The small gear on the motor shaft of a robot vacuum's wheel drive. It starts a reduction and is the fastest gear in it.

Heights are from the motor's face:

- Shaft: 2 mm, ending at 8.5 mm, with a knurl of 2.04 mm from 3.5 to 7.5 mm. The motor's boss ends at 1.5 mm.
- Mating gear: acetal, 40 teeth, module 0.5, 20° pressure angle, profile shift -0.3, from 4.6 to 7.6 mm, on a centre distance of 13 mm.
- Duty: 5,000 rpm both ways for 1,000 hours, greased, with peaks of 9.4 mN m.
- It must stay on the shaft without glue or screw.
- Quantity: 300,000 a year.

Centre distance and module leave 2 × 13 / 0.5 − 40 = 12 teeth. So few would be undercut, so the profile is shifted by +0.3, which also matches the mating gear.

I make it of free-cutting brass: turned and bored from bar, then hobbed. A moulded plastic pinion would creep on the 2 mm shaft and lose its grip, while brass keeps the press on the knurl. The bore is 2 mm, with a 0.3 mm lead-in at the end that goes on first. Between bore and tooth root remain 1.5 mm.

The face is 4.5 mm long. That covers the mating gear's 3 mm with some to spare at both ends, so a small error in pressing depth costs no contact. At the peak the teeth carry 9.4 / 3 = 3.1 N, which is light for brass. Root fillets are 0.19 mm.

The part in CadQuery (millimetres):

```python
"""Pinion. z = 0 is its outer end, 8 mm from the motor's face, and z runs toward the motor."""

import math
import cadquery as cq


def polar(r, angle):
    return r * math.cos(math.radians(angle)), r * math.sin(math.radians(angle))


STAGES = [(0.5, 12, 40, 0.3), (0.5, 17, 46, 0), (0.6, 13, 42, 0.3), (0.8, 13, 27, 0.3)]
PRESSURE_ANGLE, BACKLASH, ROOT_FILLET = 20, 0.2, 0.38  # backlash and root fillet in modules
PINION_FACE = 4.5
PINION_BORE = 2
LEAD = 0.3  # the lead-in chamfer of the bore


def tip_r(module, teeth, shift):
    return module * (teeth / 2 + 1 + shift)


def root_r(module, teeth, shift):
    return module * (teeth / 2 - 1.25 + shift)


def toothed(module, teeth, shift):
    """A gear's outline, with a tooth on +x and half of the backlash taken off it. Each flank is an arc through the involute"""
    alpha, pitch = math.radians(PRESSURE_ANGLE), module * teeth / 2
    base, root, tip = pitch * math.cos(alpha), root_r(module, teeth, shift), tip_r(module, teeth, shift)
    involute = lambda a: math.tan(a) - a
    thick = module * (math.pi / 2 + 2 * shift * math.tan(alpha) - BACKLASH / 2)
    half = lambda r: math.degrees(thick / (2 * pitch) + involute(alpha) - involute(math.acos(min(1, base / r))))
    # the root fillet runs into the involute, or into a radial stretch under the base circle
    blend = ROOT_FILLET * module
    radial = root + blend < base
    foot = base if radial else math.hypot(base, math.sqrt((root + blend) ** 2 - base**2) - blend)
    flank = [foot, (foot + tip) / 2, tip]
    toe = half(foot) + math.degrees(blend / (root + blend))

    def line(start, end):
        return cq.Edge.makeLine(cq.Vector(*start), cq.Vector(*end))

    tooth = []
    for side in (-1, 1):
        lowest = cq.Edge.makeThreePointArc(*(cq.Vector(*polar(r, side * half(r))) for r in flank))
        tooth.append(lowest)
        if radial:
            lowest = line(*(polar(r, side * half(foot)) for r in (root + blend, foot)))
            tooth.append(lowest)
        end = cq.Vector(*polar(root, side * toe))
        tooth.append(cq.Edge.makeTangentArc(lowest.startPoint(), lowest.tangentAt(0) * -1, end))
    tooth.append(line(*(polar(tip, side * half(tip)) for side in (-1, 1))))
    tooth.append(line(polar(root, toe), polar(root, 360 / teeth - toe)))
    return cq.Wire.assembleEdges(
        [edge.rotate(cq.Vector(0, 0, 0), cq.Vector(0, 0, 1), 360 * k / teeth) for k in range(teeth) for edge in tooth]
    )


def pinion_of(stage):
    module, teeth, _, shift = STAGES[stage]
    return module, teeth, shift


result = (
    cq.Workplane("XY")
    .add(toothed(*pinion_of(0)))
    .toPending()
    .extrude(PINION_FACE)
    .faces(">Z")
    .workplane(origin=(0, 0, PINION_FACE))
    .cskHole(PINION_BORE, PINION_BORE + 2 * LEAD, 90)
)
```
